Outside the right side plate of a pasta machine, this piece carries the ends of two roller shafts and a fixed index pin. Measured from the axis of the setting spindle (rearward, upward), the drive roller's stub is at (26.5, 0), the pin at (-9.2, 9.2), and two M5 tie rods at (-24, 22) and (44, -14.5). Both shaft ends are 7.93 mm across and turn in it, greased. It rests on 9 mm spacers, beyond which the rods project 4 mm and must still take a 2.5 mm thin nut. Gears of 32.3 mm diameter turn on both shafts, 0.4 mm behind its inner face. The pin has a 3.1 mm tail, riveted from that inner side to a 4.3 mm head. Dough pushes the shafts apart with about 200 N, and their distance decides how thick the sheet becomes. We need 50,000 a year.

The dough's forces lie in the plane of the piece, so a flat plate does the job. The rods leave 4 − 2.5 = 1.5 mm for it, and at that thickness 200 N on an 8 mm bearing is 17 MPa, which greased steel bears at hand speed. I blank it from DC01 and zinc plate it.

The outline is a slanting band from one tie rod to the other, widened around the shafts so that at least 4.6 mm of steel surrounds each bearing; the inner corners have 20 mm radii. The two 8 mm holes are reamed in one jig, because their 26.5 mm distance sets the sheet's thickness. The rod holes have play at 5.2 mm.

The pin lies 13 mm from the spindle, within the sweep of a gear only 0.4 mm away. Its hole is therefore countersunk to 4.3 mm on the inner side, so that the riveted tail ends flush.

The part in OpenSCAD (millimetres):

```openscad
// Brace. It holds both the spindle's pivot and the drive roller's stub, so the gap at this end doesn't hang on the rods' play.
// The spindle's axis is at (18, 135) here; x runs rearward, y upward, and z outward from the inner face.

$fn = 96;

BRACE_RODS = [[-6, 157], [62, 120.5]];
ROD_HOLE = 5.2;
BRACE_T = 1.5;
BRACE = [[-15, 157, 5], [-5, 166, 5], [27, 145, 20], [54, 143, 10], [69.5, 121, 5], [63, 112.5, 5], [40, 125, 20], [12, 126, 10]];
SPINDLE_AT = [18, 135];
ROLLER_CENTRES = 26.5;
DRIVE_AT = SPINDLE_AT + [ROLLER_CENTRES, 0];
PIVOT_HOLE = 8;
INDEX_R = 13;
INDEX_ANGLE = 135;
PIN_HOLE = 3.1;
PIN_SINK = 4.3;
INDEX_AT = SPINDLE_AT + INDEX_R * [cos(INDEX_ANGLE), sin(INDEX_ANGLE)];
ARC_STEPS = 24;
EPS = 0.01;

function xy(corner) = [corner[0], corner[1]];
function unit(v) = v / norm(v);

// The arc that rounds a corner, from the side of the previous corner to that of the next.
function corner_arc(previous, corner, next) =
    let (
        a = unit(xy(previous) - xy(corner)),
        b = unit(xy(next) - xy(corner)),
        radius = corner[2],
        half = acos(a * b) / 2,
        centre = xy(corner) + unit(a + b) * radius / sin(half),
        start = xy(corner) + a * radius / tan(half) - centre,
        from = atan2(start[1], start[0]),
        sweep = sign(cross(-a, b)) * (180 - 2 * half)
    )
    [for (i = [0:ARC_STEPS])
        let (angle = from + sweep * i / ARC_STEPS)
        centre + radius * [cos(angle), sin(angle)]];

// A plate from corners [u, v, radius].
module rounded(corners, thickness) {
    n = len(corners);
    linear_extrude(thickness)
        polygon([for (i = [0:n - 1])
            each corner_arc(corners[(i + n - 1) % n], corners[i], corners[(i + 1) % n])]);
}

BRACE_SEATS = [[SPINDLE_AT, PIVOT_HOLE], [DRIVE_AT, PIVOT_HOLE]];
BRACE_HOLES = concat(BRACE_SEATS, [[INDEX_AT, PIN_HOLE]], [for (at = BRACE_RODS) [at, ROD_HOLE]]);

module brace() {
    difference() {
        rounded(BRACE, BRACE_T);
        for (hole = BRACE_HOLES)
            translate([hole[0][0], hole[0][1], -EPS])
                cylinder(d = hole[1], h = BRACE_T + 2 * EPS);
        translate([INDEX_AT[0], INDEX_AT[1], -EPS])
            cylinder(r1 = PIN_SINK / 2 + EPS, r2 = PIN_HOLE / 2 - EPS, h = (PIN_SINK - PIN_HOLE) / 2 + 2 * EPS);
    }
}

brace();
```
